This part closes the top of a small camera robot and carries its switch and charging socket. Datum: the body's rim is z 0, mid-width x 0, front axle y 0; mm.
- Body: 110 wide outside, 103 inside, y -27.5 to 168; rear wall 2.5 thick.
- M3 threads in the rim at (±25, -14).
- Rear corners, outer 10 mm each side: body claws overhang, sloping from y 168, z 0 to y 161.2, z 5.4.
- Front cover's top edge: z 0, y -30.6 to -27.5.
- Push button, 12 mm barrel, at (35, 11).
- USB-C socket facing up at (20.5, 47), for plugs with a 14x7 grip. Its upright board is 18 wide, back face at x 23.75, screw holes 6 either side and 13 below the mouth.
- Battery top at z -0.1 from y 99 back, held down by a 4 mm foam pad squeezed by a third.
- Against the walls inside: a motor bracket at -x, y 23.5 to 45.5, top at z -1.5; a drive gearbox on each side, y 108 to 154, top at z -3.
- Four leads need strain relief.
- 100 N downward. 40 a year, indoors.

The lid must come off quickly, so it hooks under the claws at the back and has two countersunk screws in front. Its rear corners carry the claws' slope. Between them the lid laps 2 mm over the rear wall.

It is printed in PETG with its face down, which gives a flat top with the bed's texture. The skin is 3 mm and the top lies at z 5.4, so the ceiling is at 2.4: the foam pad is then squeezed by about 1.5 mm. Two low ribs inside the walls locate the lid sideways, and a lip 52 mm wide laps 2 mm over the middle of the front cover's top edge.

The charger's board is screwed to a 6 mm block that hangs from the ceiling, so a plug's push goes into the lid. The slot is 15 x 7.5 mm, because the plug's grip has to enter. A slotted fin takes a cable tie for the leads.

The model, in build123d:

```python
"""Lid. Heights are counted from the axles: the body's rim, z 0 in the brief, lies at z 19 here."""

from build123d import *

PITCH = 13.3  # of the tracks; it gives the wheelbase, and the lid's ribs end at the rear axle
MAIN_CLEATS = 37
WHEEL_TEETH = 16
WHEELBASE = (MAIN_CLEATS - WHEEL_TEETH) * PITCH / 2
BODY_X, WALL = 55, 3.5  # half width
INNER_X = BODY_X - WALL
TOP_Z, RIM_Z = 24.4, 19  # top of the lid, top of the tub
FRONT_Y = -27.5  # the tub's front end
REAR_Y = 168
LID_Y0, LID_Y1, LID_SKIN = -22.5, 161, 3  # the lid's flat top
LID_LIP_X, LID_LIP_Y = 26, -29.5
CLAW_W, LID_LAP = 10, 2  # between the claws the lid laps over the rear wall
LID_SCREWS = [(-25, -14), (25, -14)]
LID_SINK, LID_RECESS_D = 1.4, 7.5
PLAY = 0.2
LEAD_IN = 0.5
CLEAR_M3 = 3.4
TAPPING_PILOT = 1.7
BUTTON_AT, BUTTON_D = (35, 11), 12
USB_AT, USB_SLOT = (20.5, 47), (15, 7.5)  # room for the grip of a USB-C plug
USB_Z = TOP_Z - 1.6  # the socket's mouth
CHARGER_W = 18
CHARGER_OFFSET = 1.65
CHARGER_HOLES = [(-6, 13), (6, 13)]  # across, and down from the mouth
PCB = 1.6
CARRIER_X0 = USB_AT[0] + CHARGER_OFFSET + PCB  # the block under the lid that carries the charger
CARRIER_X1 = CARRIER_X0 + 6
TIE_Y, TIE_Z0, TIE_Z1, TIE_FIN = 74, 12.4, 18, 2.4  # where the lid's leads are tied to a fin
TIE_W = 2.5
TIE_T = 1
BELL_YS = (23.5, 45.5)  # the motor bracket at the wall; the ribs start behind it
MIN = (Align.CENTER, Align.CENTER, Align.MIN)
MAX = (Align.CENTER, Align.CENTER, Align.MAX)


def outline(points, plane=Plane.XY):
    with BuildSketch(plane) as sketch:
        with BuildLine():
            Polyline(*points, close=True)
        make_face()
    return sketch.sketch


def across(points, x0, x1, mode=Mode.ADD):
    """Extrudes an outline of (y, z) from x0 to x1."""
    extrude(outline(points, Plane.YZ.offset(x0)), x1 - x0, dir=(1, 0, 0), mode=mode)


def block(xs, ys, zs, mode=Mode.ADD):
    with Locations([tuple(sum(span) / 2 for span in (xs, ys, zs))]):
        Box(*(abs(b - a) for a, b in (xs, ys, zs)), mode=mode)


def bore(d, depth, mouth=LEAD_IN):
    """A hole that goes down from each active location, with a chamfer or countersink at its mouth."""
    Cylinder(d / 2, depth, align=MAX, mode=Mode.SUBTRACT)
    Cone(d / 2, d / 2 + mouth, mouth, align=MAX, mode=Mode.SUBTRACT)


def sideways(side, x, y=0, z=0, turn=0):
    """A place whose z points out of one side (-1 right, 1 left) and whose x points to the rear, then turned about +x."""
    return Pos(side * x, y, z) * Rot(turn, 0, 0) * Location(Plane((0, 0, 0), x_dir=(0, 1, 0), z_dir=(side, 0, 0)))


ceiling, rim_x, lap_x = TOP_Z - LID_SKIN, INNER_X - PLAY, BODY_X - CLAW_W - PLAY
with BuildPart() as lid:
    across([(LID_LIP_Y, RIM_Z), (LID_LIP_Y, RIM_Z + 0.6), (LID_Y0, TOP_Z), (LID_Y1, TOP_Z), (REAR_Y - 1, RIM_Z + 0.6), (REAR_Y - 1, RIM_Z)], -BODY_X, BODY_X)
    across([(LID_Y1, RIM_Z), (LID_Y1, TOP_Z), (LID_Y1 + LID_LAP, TOP_Z), (REAR_Y + LID_LAP, RIM_Z + 0.6), (REAR_Y + LID_LAP, RIM_Z)], -lap_x, lap_x)
    for side in (-1, 1):
        block((side * LID_LIP_X, side * BODY_X), (LID_LIP_Y, FRONT_Y), (RIM_Z, TOP_Z), Mode.SUBTRACT)
        block((side * rim_x, side * (rim_x - 2.4)), (BELL_YS[1] + 3, WHEELBASE), (RIM_Z - 2.4, RIM_Z))  # locates it in the tub
    with BuildSketch(Plane.XY.offset(RIM_Z)):  # hollow underside
        with Locations((0, (LID_Y0 + LID_Y1) / 2)):
            RectangleRounded(2 * rim_x - 4.8, LID_Y1 - LID_Y0 - 4, 4)
        with Locations(*LID_SCREWS):
            Circle(7, mode=Mode.SUBTRACT)
    extrude(amount=ceiling - RIM_Z, mode=Mode.SUBTRACT)
    block((CARRIER_X0, CARRIER_X1), (USB_AT[1] - CHARGER_W / 2, USB_AT[1] + CHARGER_W / 2), (USB_Z - 17, ceiling))
    with Locations(*[sideways(-1, -CARRIER_X0, USB_AT[1] + y, USB_Z - z) for y, z in CHARGER_HOLES]):
        bore(TAPPING_PILOT, CARRIER_X1 - CARRIER_X0, 0.3)
    fin = (CARRIER_X1 - TIE_FIN, CARRIER_X1)
    block(fin, (TIE_Y - 6, TIE_Y + 6), (TIE_Z0, ceiling))
    block(fin, (TIE_Y - TIE_W / 2 - 0.5, TIE_Y + TIE_W / 2 + 0.5), (TIE_Z1, TIE_Z1 + TIE_T + 1), Mode.SUBTRACT)
    with Locations(*[(x, y, TOP_Z - LID_SINK) for x, y in LID_SCREWS]):
        bore(CLEAR_M3, TOP_Z - RIM_Z, (LID_RECESS_D - CLEAR_M3) / 2)
        Cylinder(LID_RECESS_D / 2, LID_SINK, align=MIN, mode=Mode.SUBTRACT)
    with BuildSketch(Plane.XY.offset(TOP_Z)):
        with Locations(BUTTON_AT):
            Circle(BUTTON_D / 2 + 0.1)
        with Locations(USB_AT):
            SlotOverall(*USB_SLOT, rotation=90)
    extrude(amount=-LID_SKIN, mode=Mode.SUBTRACT)

result = lid.part
```
